A servo motor bolts to a robot arm by this part, which also carries the front shaft bearing and keeps gear oil out. The datum is the mounting face; "behind" is toward the motor.

- Arm: recess 110 H7, 6 mm deep with a flat floor, open to oil inside 98 mm. Four M8 screws with 16 mm washers on a 145 mm circle, 130 mm square outline.
- Bearing: 62 mm outside, 16 mm wide, from 5 to 21 mm behind.
- A retaining plate clamps the bearing from behind. Its front face lies 19.5 mm behind, with a seat 1.5 mm deep that takes the bearing's end, and three M5 threads at 43.5 mm radius, reached only from the arm side. A copper ring of 9 x 5.2 x 1 mm seals under each screw's head.
- Lip seal: 45 mm outside, 7 mm wide, ahead of the bearing.
- Shaft: 28 mm at the seal. Its circlip turns with it from 3.5 to 5 mm behind, 38.6 mm across.
- Frame: joint face 13 mm behind, with a 118 mm spigot reaching 6.5 mm forward, which carries a 1.5 mm O-ring. M6 threads at (57, -33) mm, seen from the arm with y up, and its quarter turns.
- Loads: 936 N across and 340 N inward at the bearing, 23.3 N m about the axis.
- Needed: 10,000 a year.

At 10,000 a year a die casting in A380 brings the ribs, pockets and cored holes at little cost. Turning is kept to the pilot, face, bores, boss ends and joint.

The plate is 13 mm thick at the sides, where the frame screws sit. Between them the corners drop to a 5.5 mm web, with 12 mm ears that are flat for the washers. Twelve pockets, 5 mm deep, leave 4 mm of floor in the pilot, so the casting has no thick mass there.

The bearing boss has a wall of about 4 mm. It ends 19.3 mm behind the face, 0.2 mm short of the retaining plate, so the plate closes on the bearing and not on the boss. The three M5 heads sit in sunk seats in the pilot. Their holes lie in the oil and lead into the motor, so each head clamps a copper ring; ring and head take 6 mm of the seat's 6.5 mm.

A groove 2.4 mm deep takes a 3 mm O-ring, squeezed by a fifth on the recess floor. Its outer lip is only 0.9 mm thick, since the groove must lie between the oil opening and the 110 mm pilot.

The part in build123d (millimetres):

```python
"""Front flange. z is 0 at the mounting face and grows toward the arm, so all that lies behind is negative."""

import functools
import math
from build123d import *

FLANGE, FLANGE_CORNER = 130, 19
FLANGE_T, FLANGE_WEB, EAR_T, EAR_D, EAR_BLEND, WEB_BLEND = 13, 5.5, 12, 21, 2, 1.2
MOUNT_PCD, MOUNT_D, MOUNT_SINK = 145, 9, 11.5  # the 130 servo flange: four M8 bolts
PIN_HOLE_AT, PIN_HOLE_D, PIN_HOLE_DEPTH = (55, 44.3), 3.4, 3
PILOT_D, PILOT_H = 110, 6  # h7
FACE_RING = 101
FACE_GROOVE_W = 3.6
FACE_GROOVE_DEPTH = 2.4
POCKETS, POCKET_R, POCKET_DEPTH, POCKET_RIB, POCKET_CORNER, POCKET_DRAFT = 12, (25.5, 47), 5, 3.6, 2.5, 8
FACE_SCREW_R, FACE_SCREW_ANGLES, FACE_SCREW_LAND, FACE_SCREW_SINK = 43.5, (30, 150, 270), 8.3, 9.5
FACE_SCREW_DEPTH = 6.5
SCREW_FOOT_D = 15
SCREW_FOOT_H = 3
FLANGE_FLOOR, FLANGE_ROOM_D = -3, 116
BEARING_BOSS_D, SCREW_BOSS_D, Z_BOSS_END = 70, 11, -19.3  # 0.2 short of the retainer, so that it clamps the narrowest bearing too
SEAL_D = 45
SEAL_LIP_D = 38
SEAL_LIP_T = 1.5
BEARING_RELIEF_D = 55
TIE_AT, TIE_HOLE, TIE_SINK, TIE_SINK_DEPTH = (57, -33), 6.6, 11.5, 6.5
CORING, CORING_DEPTH = ((8, (58.5, 33)), (5, (60.3, 23.5)), (5, (60.3, -23)), (3, (44, 44)), (3, (50, 37.8)), (3, (37.8, 50))), 10  # holes that keep the corners thin
STOCK, DRAFT, CORE_DRAFT, CAST_R, LEAD_IN = 0.5, 1, 2, 0.8, 0.5  # stock to machine off, drafts in degrees, cast radius, lead-in
FRAME = 128
NOTCH, NOTCH_SLOPE = 39, 52
SPIGOT_D, SPIGOT_L, SPIGOT_PLAY = 118, 6.5, 0.06  # a plain land of 3 on the spigot centres the flange before the O-ring enters
TOP = FRAME / 2
M5_CLEAR = 5.5
FRONT_BEARING, Z_FRONT_BEARING, Z_FRONT_SEAT = (30, 62, 16), -21, -1.5  # 6206 on k5, in M6
DOWN = (Align.CENTER, Align.CENTER, Align.MAX)


def polar(r, angle):
    return r * math.cos(math.radians(angle)), r * math.sin(math.radians(angle))


def turned(point, angle):
    c, s = polar(1, angle)
    return point[0] * c - point[1] * s, point[0] * s + point[1] * c


def pinwheel(point):
    return [turned(point, 90 * k) for k in range(4)]


def lathe_face(*points):
    """Half a section through the axis, from (radius, z) corners."""
    with BuildSketch(Plane.XZ) as section:
        with BuildLine():
            Polyline(*points, close=True)
        make_face()
    return section.sketch


def drafted(sketch, start, end, angle=DRAFT, tip=0):
    """The sketch drawn from one height to another, narrowing on its way; tip is the radius round its far end."""
    root = Plane((0, 0, start), z_dir=(0, 0, end - start))
    prisms = [Solid.extrude(face.moved(Location((0, 0, start))), (0, 0, end - start)) for face in sketch.faces()]
    prisms = [prism.draft([f for f in prism.faces() if abs(f.normal_at().Z) < 0.5], root, angle) for prism in prisms]
    return Part() + [prism.fillet(tip, prism.faces().sort_by(Axis(root.origin, root.z_dir))[-1].edges()) if tip else prism for prism in prisms]


def disc(d, *places):
    with BuildSketch() as discs:
        with Locations(*(places or [(0, 0)])):
            Circle(d / 2)
    return discs.sketch


def slab(x0, x1, y0, y1, angle=0, corner=0):
    with BuildSketch() as bar:
        with Locations(Location((0, 0), angle) * Location(((x0 + x1) / 2, (y0 + y1) / 2))):
            RectangleRounded(x1 - x0, y1 - y0, corner) if corner else Rectangle(x1 - x0, y1 - y0)
    return bar.sketch


def cross_outline(grow=0.0):
    """The frame's outline: a square with notched corners, which leave room for the mounting bolts."""
    corner = [(TOP + grow, NOTCH + grow), (NOTCH_SLOPE + grow, NOTCH + grow), (NOTCH + grow, NOTCH_SLOPE + grow), (NOTCH + grow, TOP + grow)]
    with BuildSketch() as outline:
        Polygon(*[turned(p, 90 * k) for k in range(4) for p in corner], align=None)
    return outline.sketch


def spigot_recess(face, way):
    """Section of the recess that takes a spigot of the frame; way is the direction into the flange."""
    r = (SPIGOT_D + SPIGOT_PLAY) / 2
    floor = face + way * (SPIGOT_L + 0.3)
    return lathe_face((0, face), (r + LEAD_IN, face), (r, face + way * 2 * LEAD_IN), (r, floor), (0, floor))


def face_pockets():
    with BuildSketch() as pockets:
        Circle(POCKET_R[1])
        Circle(POCKET_R[0], mode=Mode.SUBTRACT)
        with PolarLocations(sum(POCKET_R) / 2, POCKETS):
            Rectangle(POCKET_R[1], POCKET_RIB, mode=Mode.SUBTRACT)
        with Locations(*[polar(FACE_SCREW_R, a) for a in FACE_SCREW_ANGLES]):
            Circle(FACE_SCREW_LAND, mode=Mode.SUBTRACT)
        fillet(pockets.vertices(), POCKET_CORNER)
    return pockets.sketch


def corner_steps():
    """What the flange's back lacks at its corners, round the four ears."""
    with BuildSketch() as back:
        add(cross_outline(FLANGE / 2 - TOP))
        fillet([v for v in back.vertices() if max(abs(v.X), abs(v.Y)) > TOP], EAR_BLEND)
        with PolarLocations(MOUNT_PCD / 2, 4, 45):
            Circle(EAR_D / 2)
        offset(amount=EAR_BLEND)
        offset(amount=-EAR_BLEND)
    return disc(1.5 * FLANGE) - back.sketch


def ear_backs():
    """They are flat up to the frame's slope, so that M8 washers of 16 lie on them."""
    wall = NOTCH + FLANGE / 2 - TOP
    slope = NOTCH + NOTCH_SLOPE - wall
    with BuildSketch() as backs:
        with PolarLocations(0, 4):
            Polygon((slope, wall), (FLANGE, wall), (wall, FLANGE), (wall, slope), align=None)
    return backs.sketch


@functools.cache
def flange_casting():
    face, back, boss_end = PILOT_H + STOCK, -FLANGE_T - STOCK, Z_BOSS_END - STOCK
    screws = [polar(FACE_SCREW_R, a) for a in FACE_SCREW_ANGLES]
    mounts = [polar(MOUNT_PCD / 2, 45 + 90 * k) for k in range(4)]
    recess = back + SPIGOT_L + 0.3
    with BuildPart() as casting:
        add(drafted(slab(-FLANGE / 2, FLANGE / 2, -FLANGE / 2, FLANGE / 2, corner=FLANGE_CORNER), STOCK, back))
        add(drafted(corner_steps(), back, -FLANGE_WEB, CORE_DRAFT, WEB_BLEND), mode=Mode.SUBTRACT)
        add(drafted(ear_backs(), back, -EAR_T, CORE_DRAFT), mode=Mode.SUBTRACT)
        add(drafted(disc(PILOT_D + 3 * STOCK), STOCK, face, CORE_DRAFT))
        add(drafted(disc(SPIGOT_D - 1.5 * STOCK), back, recess, 3), mode=Mode.SUBTRACT)
        add(drafted(disc(FLANGE_ROOM_D), recess, FLANGE_FLOOR, 5, CAST_R), mode=Mode.SUBTRACT)
        # the bearing's boss, and the bosses of the retainer's screws with their ribs
        add(drafted(disc(BEARING_BOSS_D + 1), FLANGE_FLOOR, boss_end, CORE_DRAFT))
        add(drafted(disc(SCREW_BOSS_D + 1, *screws), FLANGE_FLOOR, boss_end, CORE_DRAFT))
        add(drafted(disc(SCREW_FOOT_D, *screws), FLANGE_FLOOR, FLANGE_FLOOR - SCREW_FOOT_H, 10))
        for angle in FACE_SCREW_ANGLES:
            add(drafted(slab(BEARING_BOSS_D / 2 - 2, FACE_SCREW_R, -2.5, 2.5, angle), FLANGE_FLOOR, boss_end, CORE_DRAFT))
        # cored seats and holes
        add(drafted(disc(FRONT_BEARING[1] - STOCK), boss_end, Z_FRONT_BEARING + FRONT_BEARING[2] - STOCK, CORE_DRAFT), mode=Mode.SUBTRACT)
        add(drafted(disc(SEAL_D - 1.5 * STOCK), face, Z_FRONT_SEAT + STOCK, 3), mode=Mode.SUBTRACT)
        add(drafted(disc(SEAL_LIP_D - STOCK), Z_FRONT_BEARING + FRONT_BEARING[2] - STOCK, Z_FRONT_SEAT + STOCK, 3), mode=Mode.SUBTRACT)
        add(drafted(disc(FACE_SCREW_SINK - STOCK, *screws), face, face - FACE_SCREW_DEPTH, 3), mode=Mode.SUBTRACT)
        add(drafted(disc(M5_CLEAR - 0.3, *screws), boss_end, face - FACE_SCREW_DEPTH, CORE_DRAFT), mode=Mode.SUBTRACT)
        add(drafted(disc(MOUNT_D - STOCK, *mounts), -EAR_T, STOCK, 3), mode=Mode.SUBTRACT)
        add(drafted(disc(TIE_SINK - STOCK, *pinwheel(TIE_AT)), STOCK, STOCK - TIE_SINK_DEPTH, 3), mode=Mode.SUBTRACT)
        add(drafted(disc(TIE_HOLE - STOCK, *pinwheel(TIE_AT)), back, STOCK - TIE_SINK_DEPTH, 3), mode=Mode.SUBTRACT)
        for d, place in CORING:
            add(drafted(disc(d, *pinwheel(place)), back, back + CORING_DEPTH, 3), mode=Mode.SUBTRACT)
        add(drafted(face_pockets(), face, PILOT_H - POCKET_DEPTH, POCKET_DRAFT, 1.5), mode=Mode.SUBTRACT)
    return casting.part


def flange_bore():
    """Corners of the turned bore, from the pilot's face inward: seal seat, its lip, the bearing's seat."""
    seal, seat, shoulder, lip = SEAL_D / 2, FRONT_BEARING[1] / 2, Z_FRONT_BEARING + FRONT_BEARING[2], Z_FRONT_SEAT - SEAL_LIP_T
    return [(seal + LEAD_IN, PILOT_H), (seal, PILOT_H - 2 * LEAD_IN), (seal, Z_FRONT_SEAT), (SEAL_LIP_D / 2, Z_FRONT_SEAT), (SEAL_LIP_D / 2, lip), (BEARING_RELIEF_D / 2 - 4, lip),
            (BEARING_RELIEF_D / 2, shoulder), (seat, shoulder), (seat, Z_BOSS_END + LEAD_IN), (seat + LEAD_IN, Z_BOSS_END)]


pilot, far = PILOT_D / 2, FLANGE
with BuildPart() as flange:
    add(flange_casting())
    # turned: pilot and face, the back with its recess, the bore
    revolve(lathe_face((0, PILOT_H), (pilot - 0.3, PILOT_H), (pilot, PILOT_H - 0.3), (pilot, 0), (far, 0), (far, 10), (0, 10)), Axis.Z, mode=Mode.SUBTRACT)
    revolve(lathe_face((FLANGE_ROOM_D / 2 - 2, -FLANGE_T), (far, -FLANGE_T), (far, -30), (0, -30), (0, Z_BOSS_END), (FLANGE_ROOM_D / 2 - 2, Z_BOSS_END)), Axis.Z, mode=Mode.SUBTRACT)
    revolve(spigot_recess(-FLANGE_T, 1) - lathe_face((0, 0), (FLANGE_ROOM_D / 2 - 2, 0), (FLANGE_ROOM_D / 2 - 2, -30), (0, -30)), Axis.Z, mode=Mode.SUBTRACT)
    revolve(lathe_face((0, PILOT_H), *flange_bore(), (0, Z_BOSS_END)), Axis.Z, mode=Mode.SUBTRACT)
    with BuildSketch(Plane.XY.offset(PILOT_H)):
        Circle(FACE_RING / 2 + FACE_GROOVE_W)
        Circle(FACE_RING / 2, mode=Mode.SUBTRACT)
    extrude(amount=-FACE_GROOVE_DEPTH, mode=Mode.SUBTRACT)
    with PolarLocations(MOUNT_PCD / 2, 4, 45):
        CounterSinkHole(MOUNT_D / 2, MOUNT_SINK / 2, EAR_T + 1, 90)
    with Locations(*pinwheel(PIN_HOLE_AT)):
        Cylinder(PIN_HOLE_D / 2, PIN_HOLE_DEPTH, align=DOWN, mode=Mode.SUBTRACT)
    with Locations(*pinwheel(TIE_AT)):
        CounterBoreHole(TIE_HOLE / 2, TIE_SINK / 2, TIE_SINK_DEPTH, FLANGE_T + 1)
    with Locations(*[(*polar(FACE_SCREW_R, a), PILOT_H) for a in FACE_SCREW_ANGLES]):
        CounterBoreHole(M5_CLEAR / 2, FACE_SCREW_SINK / 2, FACE_SCREW_DEPTH, PILOT_H - Z_BOSS_END + 1)

result = flange.part
```
